We need the end cover through which the rod leaves a small air cylinder. It must guide the 5.97 mm ground rod, hold 10 bar in and keep dirt out, at up to 0.8 m/s and without later greasing.

Measure outward from the face that backs the rubber stop. The housing's seat is 13.5 mm across up to 8.6 mm, then opens to a 15 mm mouth; a DIN 472 15 × 1 circlip in a 15.7 mm groove bears at 9.8 mm. Air enters through a 2 mm hole in the seat's wall, centred at 0.8 mm, and has to reach the rod. Spanner flats on the rod come in as far as 10.7 mm, and no seal may touch them.

Side load on the rod is small, because separate guides carry the tool. Impacts push the cover outward with 670 N. One per cylinder, 4,000 a year; seals get changed in a hire workshop.

Guide, seal and seat must share one axis, so the cover is turned from 6061-T6 and anodised.

From the outer end, an 8 mm bore runs in to a ledge at 2.3 mm. It takes a pressed 6 × 8 × 4 sintered bronze sleeve, which is soaked with oil. Next comes a groove 2.7 mm wide with a 9.2 mm floor, for a rod seal with its own wiper. The 8.2 mm mouth outside it lets the sleeve through. Both parts lie within the cover's 9.8 mm, so they never meet the flats at 10.7 mm.

The inner end is an 11.5 mm nose, 1.8 mm long. Air collects around it and crosses a 1.5 mm slot to the 7 mm hole around the rod.

An outer groove with an 11.1 mm floor squeezes a 1.5 mm O-ring by 20% in the seat. The 14.9 mm flange stops on the mouth's floor, and the circlip takes the 670 N.

The model, in FreeCAD:

```python
"""Front cover. The inner face is at z = 0."""

import math
import FreeCAD as App
import Part
from FreeCAD import Vector

EDGE = 0.2
LEAD_IN = 0.3
FRONT_STOP_Y = 14.3  # from the housing's front face to the far face of the cushion, the rubber stop
SEAT_D = 13.5
MOUTH_D = 15
CLIP_GROOVE_W = 1.1
CLIP_MARGIN = 1.4  # leaves the standard's 1.1 of full bore beyond the lead-in
COVER_SUNK = CLIP_MARGIN + CLIP_GROOVE_W
FLANGE_T = 1.2
ROD_D = 6
CUSHION_T = 2
COVER_D = SEAT_D - 0.05
FLANGE_D = MOUTH_D - 0.1
FRONT_COVER_L = FRONT_STOP_Y - CUSHION_T - COVER_SUNK
CLIP_EDGE = 0.1  # kept small where the circlip bears
NOSE_D = 11.5  # backs the cushion; the airway opens beside it
NOSE_L = 1.8
AIR_SLOT = 1.5  # wide and deep, across the nose
COVER_RING_GROOVE = (2.8, 2, 11.1)
COVER_HOLE_D = 7  # clears the rod
ROD_SLEEVE_OD = 8
ROD_SLEEVE_L = 4
ROD_SLEEVE_Z = 2.3
ROD_SEAL_GROOVE = (ROD_SLEEVE_Z + ROD_SLEEVE_L, 2.7, 9.2)
WIPER_MOUTH_D = 8.2


def ramp_length(width, angle):
    return width / math.tan(math.radians(angle))


def lead_in(shape, d, width, top, angle=45):
    """Chamfers the mouth, at z = top, of a hole of diameter d."""
    length = ramp_length(width, angle)
    return shape.cut(Part.makeCone(d / 2, d / 2 + width, length, Vector(0, 0, top - length)))


def flat_hole(shape, d, depth, top, mouth=0, angle=45):
    shape = shape.cut(Part.makeCylinder(d / 2, depth, Vector(0, 0, top - depth)))
    if mouth:
        shape = lead_in(shape, d, mouth, top, angle)
    return shape


def ring_groove(shape, groove, to_d):
    """Cuts a ring groove about z, from its floor to the diameter to_d."""
    start, width, floor_d = groove
    base = Vector(0, 0, start)
    outer = Part.makeCylinder(max(floor_d, to_d) / 2, width, base)
    inner = Part.makeCylinder(min(floor_d, to_d) / 2, width, base)
    return shape.cut(outer.cut(inner))


def cover_blank(length):
    """The cover before its bores: a nose with an air slot, a spigot with an O-ring groove, and a flange."""
    nose_r, cover_r, flange_r = NOSE_D / 2, COVER_D / 2, FLANGE_D / 2
    section = [
        (0, 0),
        (nose_r - EDGE, 0),
        (nose_r, EDGE),
        (nose_r, NOSE_L),
        (cover_r - LEAD_IN, NOSE_L),
        (cover_r, NOSE_L + LEAD_IN),
        (cover_r, length - FLANGE_T),
        (flange_r, length - FLANGE_T),
        (flange_r, length - CLIP_EDGE),
        (flange_r - CLIP_EDGE, length),
        (0, length),
        (0, 0),
    ]
    profile = Part.Face(Part.makePolygon([Vector(r, 0, z) for r, z in section]))
    blank = profile.revolve(Vector(0, 0, 0), Vector(0, 0, 1), 360)
    blank = ring_groove(blank, COVER_RING_GROOVE, SEAT_D)
    slot = Part.makeBox(SEAT_D, AIR_SLOT, AIR_SLOT, Vector(-SEAT_D / 2, -AIR_SLOT / 2, 0))
    return blank.cut(slot)


seal_depth = FRONT_COVER_L - ROD_SEAL_GROOVE[0]
cover = cover_blank(FRONT_COVER_L)
cover = cover.cut(Part.makeCylinder(COVER_HOLE_D / 2, FRONT_COVER_L))
cover = flat_hole(cover, WIPER_MOUTH_D, seal_depth, FRONT_COVER_L, EDGE)
cover = flat_hole(cover, ROD_SLEEVE_OD, FRONT_COVER_L - ROD_SLEEVE_Z, FRONT_COVER_L)
cover = lead_in(cover, ROD_SLEEVE_OD, LEAD_IN, FRONT_COVER_L - seal_depth)
cover = ring_groove(cover, ROD_SEAL_GROOVE, ROD_D)

result = cover.removeSplitter()
Part.show(result)
```
